- What it does: carries an emergency stop button at the side of a robot's tower and takes the slap of a hand.
- The button clamps through a standard 22 mm panel hole. Its mounting face lies 66 mm outboard of a flat aluminium frame wall, 2 mm thick.
- Behind that face the contacts reach 44 mm deep. They and the nut are up to 43 mm across and are fitted from inside the tower, through a 52 mm hole in the wall in line with the button.
- A round plastic cup, 82 mm across, is clamped between button and face.
- Worst blow: 150 N, straight inward.
- Indoors; two per robot, 400 a year.

The blow has to travel 66 mm to the frame without closing off the space for the contacts. A U does that: a face for the button and two legs that end on the wall, where they are welded.

The legs stand 72 mm apart inside, so their welds keep 10 mm clear of the 52 mm hole and leave room to turn the nut. The other two sides stay open for fingers and wires.

It is bent from 2 mm 5052-H32, 50 mm wide. At the 22.3 mm hole, 27.7 mm of width remain, or 18.5 mm³. With 150 N on a 74 mm span, simply supported, the moment is 2.8 N·m and the stress 150 MPa. Yield is about 190, and the cup's floor and the bent corners help. The welds' soft zone lies at the far ends of the legs.

The part in FreeCAD (millimetres):

```python
"""Stop bracket. It takes a blow on a stop button to the upright; its face lies on z = 0."""

import FreeCAD as App
import Part
from FreeCAD import Vector

CUP_X = 258
FRAME_T = 2
FRAME_X = 190
SWITCH_HOLE = 22.3
YOKE_W = 76
YOKE_H = 50


def rounded(width, bottom, top, radius):
    """A block along y, with its two upper long edges rounded."""
    block = Part.makeBox(width, YOKE_H, top - bottom, Vector(-width / 2, -YOKE_H / 2, bottom))
    edges = [e for e in block.Edges
             if abs(e.CenterOfMass.z - top) < 0.01 and abs(e.CenterOfMass.x) > width / 2 - 0.01]
    return block.makeFillet(radius, edges)


depth = CUP_X - FRAME_X - FRAME_T
bracket = rounded(YOKE_W, -depth, 0, 2 * FRAME_T)
bracket = bracket.cut(rounded(YOKE_W - 2 * FRAME_T, -depth, -FRAME_T, FRAME_T))
bracket = bracket.cut(Part.makeCylinder(SWITCH_HOLE / 2, 3 * FRAME_T, Vector(0, 0, -2 * FRAME_T)))

result = bracket
Part.show(result)
```
